- Purpose: turn a mop disc's spindle while the spindle slides up and down inside it. Datum: gear case floor z = 0, up positive, millimetres.
- Driving pinion: 12 teeth, module 0.6, shift +0.3, centres 15.6, z 0.5 to 5.3. Ratio 3.33:1. Another gear passes over at z 5.3.
- Ball bearing 17 × 26 × 5 at z -5 to 0.
- Spindle 6 in diameter; its top moves from z -16 in a dip to -4 when lifted.
- A cross pin through the spindle, a coiled spring pin drawn 3.06 thick and 22 long, whose free ends can stand at up to 3.3, has its centre at z -17.8 when mopping, -7.3 when lifted and -19.3 in a dip. Its tips must stay free beyond radius 8.7, where a cam surrounds them.
- The cam's floor is at z -20.8.
- A spring 5.6 across, 18.4 long when mopping, stands on the spindle and pushes up on this part with up to 8 N.
- 0.3 N m peak, 180 rpm.
- 600,000 a year.

The spindle must be driven at every height, so the hub runs on below the bearing as a fork. Its slot takes both ends of the cross pin and lets it slide. The slot is 3.8 mm wide at the mouth and narrows with the draft to 3.52 mm at the lifted pin, which clears even ends that stand at 3.3 mm by 0.22 mm. A slot of 3.4 mm would narrow to 3.12 mm there: it would clear a 3.06 mm pin by only 0.06 mm, and ends at 3.3 mm could wedge in it and hold the mop up. The fork stays within radius 8.4 mm, inside the cam, and ends 0.3 mm above the cam's floor.

Peak torque puts 0.3/0.012 = 25 N on the teeth and about 26 N on each fork leg, at a mean radius near 5.7 mm. The legs are long, so I take glass-filled nylon.

The gear has 40 teeth and a 4.5 mm face. Ribs standing to 17.1 mm crush into the bearing's bore. A blind bore from below guides the spring and ends at z 3.9, its seat.

Solid legs would sink and warp, so ring-shaped pockets from above core out hub and legs, and leave walls of about 1.5 mm.

The part in build123d (millimetres):

```python
"""Mop gear. Its hub turns in the 6803 and runs on as a fork, which drives both ends of the cross pin and lets it slide."""

import math
from build123d import *

def step(start, length, angle):
    return start[0] + length * math.cos(math.radians(angle)), start[1] + length * math.sin(math.radians(angle))


DRAFT = 1
TALL_DRAFT = 0.6
MODULE, SHIFT, BACKLASH = 0.6, 0.3, 0.12
MOP_GEAR_T = 40
OUTPUT_FACE = 4.5
LOW_GEAR_Z = 0.5
BEARINGS = {"6800": (10, 19, 5, 12.9), "6803": (17, 26, 5, 19.9), "688": (8, 16, 5, 10.6)}  # bore, outside, width, inner ring
LIFT = 10.5
MOP_FLOAT = 1.5
MOP_BOX_Z = 58.5
SPINDLE_D = 6
CROSS_PIN_Z = 40.7
CROSS_PIN_D = 3
CAM_FLOOR = CROSS_PIN_Z - MOP_FLOAT - CROSS_PIN_D / 2
MOP_BEARING_Z = MOP_BOX_Z - BEARINGS["6803"][2]
PAD_SPRING_TOP = 62.4


def disc(d, x=0, y=0):
    with BuildSketch() as sketch:
        with Locations((x, y)):
            Circle(d / 2)
    return sketch.sketch


def outline(*corners):
    """A polygon through (x, y) or (x, y, fillet radius)."""
    area = sum(a[0] * b[1] - b[0] * a[1] for a, b in zip(corners, corners[1:] + corners[:1]))
    with BuildSketch() as sketch:
        Polygon(*[c[:2] for c in (corners if area > 0 else corners[::-1])], align=None)
        for x, y, *radius in corners:
            if radius and radius[0]:
                fillet(sketch.vertices().sort_by_distance((x, y, 0))[0], radius[0])
    return sketch.sketch


def rect(x0, x1, y0, y1, r=0):
    return outline((x0, y0, r), (x1, y0, r), (x1, y1, r), (x0, y1, r))


def plate(w, h, r=0, x=0, y=0):
    return rect(x - w / 2, x + w / 2, y - h / 2, y + h / 2, r)


def gear(teeth, shift):
    """Involute teeth of 20 degrees, the first on +x."""
    pitch, pressure = MODULE * teeth / 2, math.radians(20)
    base, tip, root = pitch * math.cos(pressure), pitch + MODULE * (1 + shift), pitch - MODULE * (1.25 - shift)
    thickness = MODULE * (math.pi / 2 + 2 * shift * math.tan(pressure)) - BACKLASH / 2
    involute = lambda angle: math.tan(angle) - angle
    half = lambda r: math.degrees(thickness / 2 / pitch + involute(pressure) - involute(math.acos(min(base / r, 1))))
    radii = [root, pitch, tip] if base < root + 0.2 else [base, (base + 2 * pitch + tip) / 4, tip]
    edges = []
    for k in range(teeth):
        at = lambda r, side, tooth=k: step((0, 0), r, 360 * tooth / teeth + side * half(r))
        for side in (-1, 1):
            edges.append(Edge.make_three_point_arc(*(at(r, side) for r in radii)))
            if radii[0] > root:
                edges.append(Edge.make_line(at(root, side), at(base, side)))
        edges += [Edge.make_line(at(tip, -1), at(tip, 1)), Edge.make_line(at(root, 1), at(root, -1, k + 1))]
    return Face(Wire(edges))


def prism(sketch, start, end, taper=DRAFT, on=Plane.XY):
    """The sketch drawn from one height to another, narrowing on its way by the taper."""
    way, solids = Vector(0, 0, math.copysign(1, end - start)), []
    for face in sketch.faces():
        solid = Solid.extrude(face.moved(Pos(0, 0, start)), way * abs(end - start))
        if taper:
            sides = [f for f in solid.faces() if abs(f.normal_at().Z) < 0.5]
            solid = solid.draft(sides, Plane((0, 0, start), z_dir=way), taper)
        solids.append(solid.moved(on.location))
    return solids[0] if len(solids) == 1 else Compound(solids)


def pad(sketch, start, end, taper=DRAFT, on=Plane.XY):
    add(prism(sketch, start, end, taper, on))


def pocket(sketch, start, end, taper=DRAFT, on=Plane.XY):
    add(prism(sketch, start, end, taper, on), mode=Mode.SUBTRACT)


def turned(*corners):
    """A body of revolution about z through (radius, height) or (radius, height, fillet radius)."""
    section = outline(*corners)
    with BuildPart() as body:
        revolve(Plane.XZ * section, Axis.Z)
    return body.part.solid()


def rib_ring(d, on_shaft=False):
    """Ribs that grip a bearing where its seat is 0.3 off its size, and give way by what the moulding scatters."""
    return [disc(1.2, *step((0, 0), d / 2 + (-0.55 if on_shaft else 0.55), 45 * k)) for k in range(8)]


def crush_ribs(d, start, end, on_shaft=False):
    add([prism(rib, start, end, 0) for rib in rib_ring(d, on_shaft)])


top, r = LOW_GEAR_Z + OUTPUT_FACE, BEARINGS["6803"][0] / 2 - 0.15
foot, crotch, bearing, spring_seat = (z - MOP_BOX_Z for z in (CAM_FLOOR + 0.3, CROSS_PIN_Z + LIFT + 2, MOP_BEARING_Z, PAD_SPRING_TOP))
with BuildPart() as wheel:
    pad(gear(MOP_GEAR_T, -SHIFT), LOW_GEAR_Z, top, 0)
    add(turned((0, foot), (r - 0.6, foot), (r - 0.3, foot + 0.5), (r + 0.05, 0), (9.7, 0), (9.7, LOW_GEAR_Z), (0, LOW_GEAR_Z)))
    crush_ribs(BEARINGS["6803"][0], 0, bearing + 0.5, True)
    pocket(disc(SPINDLE_D + 0.5), foot, spring_seat, TALL_DRAFT)
    pocket(plate(20, CROSS_PIN_D + 0.8), foot, crotch, TALL_DRAFT)  # still clears the pin's sprung ends, up to 3.3, where the draft has narrowed it
    pocket(disc(14) - disc(8.8), top, crotch + 1.4)
    pocket(disc(13.6) - disc(9.2) - plate(20, CROSS_PIN_D + 3.4), crotch + 1.4, foot + 1.4, TALL_DRAFT)

result = wheel.part
```
